- Outer housing of a burner head that a robot holds over a patient. It encloses a hot reflector and carries a sensor ring.
- Datum: the burner's axis; z = 0 under the mounting bracket, z down to the patient.
- Top: clamped under the bracket by a 72 mm flange with a 56 mm spigot; three M3 screws on a 64 mm circle, first at 45°.
- Mouth at z = 116. A ring of 167 mm closes it flush; its back lies at z = 111, with 3.5 mm tapping screws on a 156 mm circle at 90°, 210° and 330°.
- Inside: reflector 124 mm wide, and above it a flue whose 72 mm flange lies at z = 9 to 13; both about 80 °C, not touching.
- A thermometer, 34 x 14 x 8 mm, hangs under the bracket at (-69, -18).
- Sight lines at (45, -55) and (-71, -18); cables at (0, -76) and (-24, -42).
- An 8 mm smoke tube leaves at 228°, z = 46, through a grommet for a 12 mm hole and a 3 mm panel.
- 60 a year.

The drum is a light cover near heat, with openings at odd angles. PA12 printed in powder makes it in one piece without tools, and white paint finishes it. The reflector stays about 20 mm away from the wall. The flue's flange comes within 3 mm of the neck, but its 80 °C is far below the 180 °C or so at which PA12 melts, and the neck carries little.

The mouth sets the size: the 167 mm ring plus 0.5 mm of play and a 3 mm wall on each side gives 174 mm. At the top the drum shrinks to a neck of 80 mm, because the thermometer hangs just outside it; the shoulder passes below. Large roundings, 38 mm at the shoulder and 9 mm at the neck, soften it toward patient and staff. They would leave three edges square: the mouth's outer edge, next to the patient, the neck's top edge and the rim of the smoke tube's pad. Each of these is rounded by 1 mm, which leaves 2 mm of the mouth's wall and 24 mm of the pad flat.

The wall is 3 mm, as the grommet asks. Round the smoke tube a flat pad of 26 mm stands 1 to 7 mm out of the drum, and the inside is spot-faced to leave 3 mm, since a grommet won't seat on a curved wall.

Three bosses of 13.6 mm, 14 mm long, take the tapping screws in 2.7 mm holes. They merge with the wall. The top has a 56.6 mm hole for the spigot. Sight lines and the thicker cable get 7 mm holes, the thin lead 5 mm.

The part in CadQuery (millimetres):

```python
"""Drum. Its z = 0 lies 56.35 above the underside of the mounting bracket; z points down to the patient."""

import math
import cadquery as cq

M3_FREE = 3.4
ADAPTER_H = 44
SPACER_T = 6
BRACKET_T = 6.35
Z_BRACKET = ADAPTER_H + SPACER_T
Z_DRUM, Z_MOUTH = Z_BRACKET + BRACKET_T, 172
BARREL_PCD = 64
BARREL_TURN = 45
FEED_LEAD_AT = (-24, -42)
DRUM_D, DRUM_NECK_D, DRUM_FLARE, DRUM_SHOULDER, DRUM_ROUND, DRUM_WALL, DRUM_EDGE = 174, 80, 67, 80, 38, 3, 1
FLUE_D = 56
RING_T = 5
RING_PCD = 156
Z_RIM = Z_MOUTH - RING_T
LASER_EYE = (45, -55)
THERMOMETER_EYE = (-71, -18)
HEAD_CABLE_AT = (0, -76)
SMOKE_TURN = 228


def polar(r, angle, z=0):
    return (r * math.cos(math.radians(angle)), r * math.sin(math.radians(angle)), z)


SMOKE_PORT = cq.Plane(origin=polar(DRUM_D / 2, SMOKE_TURN, 102), normal=polar(1, SMOKE_TURN))


def level(z):
    return cq.Workplane("XY", origin=(0, 0, z))


def drum_body(wall):
    # the outline reaches past the axis and the mouth by the wall, so that the offset ends on them
    r_top = DRUM_D / 2 + 2 * wall / (Z_MOUTH - DRUM_SHOULDER)
    points = [
        (-wall, Z_DRUM),
        (DRUM_NECK_D / 2, Z_DRUM),
        (DRUM_NECK_D / 2 + 1, DRUM_FLARE),
        (DRUM_D / 2 - 2, DRUM_SHOULDER),
        (r_top, Z_MOUTH + wall),
        (-wall, Z_MOUTH + wall),
    ]
    side = cq.Face.makeFromWires(cq.Wire.makePolygon([cq.Vector(r, 0, z) for r, z in points], close=True))
    for z, radius in ((DRUM_FLARE, 9), (DRUM_SHOULDER, DRUM_ROUND)):
        side = side.fillet2D(radius, [v for v in side.Vertices() if abs(v.Z - z) < 0.01])
    outline = side.outerWire()
    if wall:
        outline = outline.offset2D(-wall, "intersection")[0]
    return cq.Workplane("XZ").add(outline).toPending().revolve(360, (0, 0, 0), (0, 1, 0))


pad = cq.Workplane("XY").circle(13).extrude(-8).faces(">Z").edges().fillet(DRUM_EDGE)

drum = (
    drum_body(0)
    .edges("%CIRCLE and (<Z or >Z)").fillet(DRUM_EDGE)  # the neck's top edge and the mouth's outer edge
    .cut(drum_body(DRUM_WALL))
    .cut(level(Z_DRUM).circle(FLUE_D / 2 + 0.3).extrude(DRUM_WALL))
    .union(level(Z_RIM).polarArray(RING_PCD / 2, 90, 360, 3).circle(6.8).extrude(-14))
    .cut(level(Z_RIM).polarArray(RING_PCD / 2, 90, 360, 3).circle(1.35).extrude(-11))
    .union(cq.Workplane(obj=pad.val().moved(SMOKE_PORT.location)))
    .cut(level(Z_DRUM + 10).pushPoints([LASER_EYE, THERMOMETER_EYE, HEAD_CABLE_AT]).circle(3.5).extrude(40))
    .cut(level(Z_DRUM + 8).pushPoints([FEED_LEAD_AT]).circle(2.5).extrude(20))
    .cut(level(Z_DRUM - 0.5).polarArray(BARREL_PCD / 2, BARREL_TURN, 360, 3).circle(M3_FREE / 2).extrude(DRUM_WALL + 1))
    .cut(cq.Workplane(SMOKE_PORT).workplane(offset=-12.5).circle(6).extrude(13))
    .cut(cq.Workplane(SMOKE_PORT).workplane(offset=-12.5).circle(10).extrude(12.5 - DRUM_WALL))
)

result = drum
```
